- Top and sloping front of a tank for about 180 litres of corrosive seed dressing, without pressure.
- Datum: the top front edge of the tank's thick back plate, mid-width; sizes run forward, up and left.
- The side walls, 387 mm apart inside, follow a line level to 437 mm, then down to (917, -445). The bottom pan's front edge ends at -485.
- Weld-on fittings: a manhole ring, 210 mm inside, at 165 mm on the centre line; an M18 breather boss at 35 mm, 154 mm left; an M18 sight-glass boss 130 mm down the slope, 80 mm right.
- A 60 × 120 mm pad at 396 mm, 38 mm left, carries a resting boom with about 0.8 kN.
- 300 a year; no drawing press.

Every seam on this tank can leak, so top, slope and the start of the front are one sheet with two folds. Stainless 304 resists the dressing and welds to the walls. At 2 mm it folds easily and welds without burning through.

The sheet is 387 mm wide and fits between the side walls. After the lower fold it runs straight down for 40 mm to the pan. That puts the cross seam on a flat face, where it is easier to weld than on the fold itself.

The boom's pad ends 11 mm from the upper fold, whose stiffness helps to carry the 0.8 kN. The manhole is cut to the ring's 210 mm, so no ledge holds sediment. The boss holes are 20 mm and clear the M18 threads.

CAD program (OpenSCAD, mm):

```openscad
// Tank roof. X forward, Y left, Z up; the brief's datum lies at (825, 380.5, 1235).

$fn = 96;

SKIN = 2;
COWL_Z = 790;
TANK_X0 = 817;
TANK_X1 = 1742;
TANK_BROW = 1262;
TANK_Y0 = 185;
TANK_Y1 = 576;
TANK_TOP = 1235;
TANK_PLATE = 8;
MANHOLE_X = 990;
VENT_AT = [860, 535];

TANK_MIDDLE = (TANK_Y0 + TANK_Y1) / 2;
TANK_SLOPE = atan2(TANK_TOP - COWL_Z, TANK_X1 - TANK_BROW);

BEND = SKIN;    // inner radius of the bends
REAR = TANK_X0 + TANK_PLATE;
FOOT = COWL_Z - 40;
MARGIN = 20;    // the outline runs on past the sheet's ends, then is trimmed

module outline() {
    polygon([
        [TANK_X1, FOOT - MARGIN],
        [TANK_X1, COWL_Z],
        [TANK_BROW, TANK_TOP],
        [REAR - MARGIN, TANK_TOP],
        [REAR - MARGIN, FOOT - MARGIN]
    ]);
}

// The section of the bent sheet, X across and Z up.
module section() {
    intersection() {
        difference() {
            offset(r = BEND + SKIN) offset(delta = -BEND - SKIN) outline();
            offset(r = BEND) offset(delta = -BEND - SKIN) outline();
        }
        translate([REAR, FOOT])
            square([TANK_X1 - REAR + MARGIN, TANK_TOP - FOOT + MARGIN]);
    }
}

// A hole that goes in against Z.
module drilled(d, depth) {
    translate([0, 0, -depth])
        cylinder(d = d, h = depth + 1, $fn = d > 100 ? 360 : 96);
}

difference() {
    translate([0, TANK_Y1 - SKIN, 0])
        rotate([90, 0, 0])
            linear_extrude(height = TANK_Y1 - TANK_Y0 - 2 * SKIN)
                section();

    // manhole
    translate([MANHOLE_X, TANK_MIDDLE, TANK_TOP])
        drilled(210, 3);

    // vent
    translate([VENT_AT[0], VENT_AT[1], TANK_TOP])
        drilled(20, 3);

    // glass, square to the slope
    translate([TANK_BROW, 0, TANK_TOP])
        rotate([0, TANK_SLOPE, 0])
            translate([130, 300, 0])
                drilled(20, 3);
}
```
